The wearer closes this light wrist harness with one hand, by a band that runs under the wrist, through a buckle and back on itself.

- Wrists 150 to 200 mm round; pull up to 8 N.
- From its start on the cuff's little-finger side to the buckle's bar is 115 mm on a 198 mm wrist. The first 6 mm lie on the cuff.
- The buckle's opening is 41 mm wide and 4.3 mm clear; its bar has a 1.5 mm nose radius.
- It carries a soft lining, 34 x 1 mm, on the skin side, and fastening tapes, 38 x 1.5 mm, outside. All three layers pass through the buckle.
- At least 45 mm of the returned tail must face the tape under the wrist at 200 mm.
- Sweat and wiping. 200 a year.

The buckle limits the section. Lining and tape take 2.5 mm of its 4.3 mm opening, so a 1.5 mm band leaves 0.3 free. A width of 40 mm runs in the 41 mm opening with half a millimetre each side and leaves a 1 mm margin beside the tapes. Through the 34 mm lining, at a radius of about 33 mm, 8 N presses the wrist with 8 / (34 x 33), or 7 kPa.

The length is about 206 mm: 115 to the bar, 7 round its nose and 84 of tail. That tail is long enough for the overlap asked on a 200 mm wrist. On thin wrists it is too long, and the spare end is cut off at the first fitting.

Plain fabric band, cut to length with sealed edges, needs no tool and doesn't fray where it rubs on the buckle.

The model, in CadQuery:

```python
"""Strap, closed as worn on a 198 mm wrist. The origin is on the skin at the crown of the wrist, midway across the strap's width; y runs to the little finger's side, z up."""

import math
import cadquery as cq

COVER_T, WEB_T = 0.4, 1
PANEL_T = 2 * COVER_T + WEB_T
CROWN = 8  # the flat along the middle, to the thumb's side
NEAR_ROLL = [CROWN, (43, -28)]
CUFF_COURSE = [*NEAR_ROLL, 1.2, (11, -36), 1.5]
WRIST_CENTRE, STRAP_R = (-2.9, -24), 34
STRAP_W = 40
STRAP_T = 1.5
HOOK_T = 1.5
STRAP_ROOT = 4
STRAP_RETURN = 100
BUCKLE_T = 3.4
BAR_AT = 14.5
FLANGE_T = 0.8
BUCKLE_FOOT = (PANEL_T - FLANGE_T) / 2


def way(degrees):
    return cq.Vector(math.cos(math.radians(degrees)), math.sin(math.radians(degrees)))


def advance(point, heading, step, share=1.0):
    """Point and heading after a share of one step of a course."""
    if not isinstance(step, tuple):
        return point + way(heading) * (step * share), heading
    radius, turn = math.copysign(step[0], step[1]), step[1] * share
    return point + (way(heading + 90) - way(heading + turn + 90)) * radius, heading + turn


def ribbon(start, heading, course, low, high):
    """The section of a sheet that lies between two offsets to the left of a course."""
    point, sides = cq.Vector(*start), {low: [], high: []}
    for step in course:
        marks = [advance(point, heading, step, share) for share in (0, 0.5, 1)]
        for offset, edges in sides.items():
            points = [p + way(h + 90) * offset for p, h in marks]
            edges.append((isinstance(step, tuple), [(p.x, p.y) for p in points]))
        point, heading = marks[-1]
    back = [(curved, points[::-1]) for curved, points in reversed(sides[high])]

    section = cq.Workplane("YZ").moveTo(*sides[low][0][1][0])
    for curved, (_, b, c) in sides[low]:
        section = section.threePointArc(b, c) if curved else section.lineTo(*c)
    section = section.lineTo(*back[0][1][0])
    for curved, (_, b, c) in back:
        section = section.threePointArc(b, c) if curved else section.lineTo(*c)
    return section.close()


def cuff_edge():
    """Point and heading at which the cuff ends on the thumb side."""
    point, heading = cq.Vector(0, 0), 0
    for step in CUFF_COURSE:
        point, heading = advance(point, heading, step)
    return point, heading


def buckle_plane():
    """On the cuff's edge: x along the arm, y up the cuff, z outward."""
    edge, heading = cuff_edge()
    normal = way(heading + 90)
    return cq.Plane(origin=(0, -edge.x, edge.y), xDir=(1, 0, 0), normal=(0, -normal.x, normal.y))


def bar_centre():
    bar = buckle_plane().toWorldCoords((0, -BAR_AT, BUCKLE_FOOT + BUCKLE_T / 2))
    return cq.Vector(bar.y, bar.z)


def bar_tangent():
    """Length and turn of the straight from the buckle's bar to the wrist, along the line where hook meets loop."""
    to_bar, radius = bar_centre() - cq.Vector(*WRIST_CENTRE), STRAP_R + STRAP_T + HOOK_T
    run = math.sqrt(to_bar.Length ** 2 - radius ** 2)
    turn = math.degrees(math.atan2(to_bar.y, -to_bar.x) - math.acos(radius / to_bar.Length)) + 180
    return run, turn


def strap_course():
    """The strap's face toward the skin: down from the cuff, under the wrist, round the bar and back."""
    run, turn = bar_tangent()
    stack = STRAP_T + HOOK_T
    return (WRIST_CENTRE[0] + STRAP_R, WRIST_CENTRE[1] + STRAP_ROOT), -90, [
        STRAP_ROOT, (STRAP_R, -turn), run, (stack, 180), run, (STRAP_R + 2 * stack, STRAP_RETURN)]


course = strap_course()
low = 0
high = STRAP_T
width = STRAP_W

result = ribbon(*course, low, high).extrude(width / 2, both=True)
```
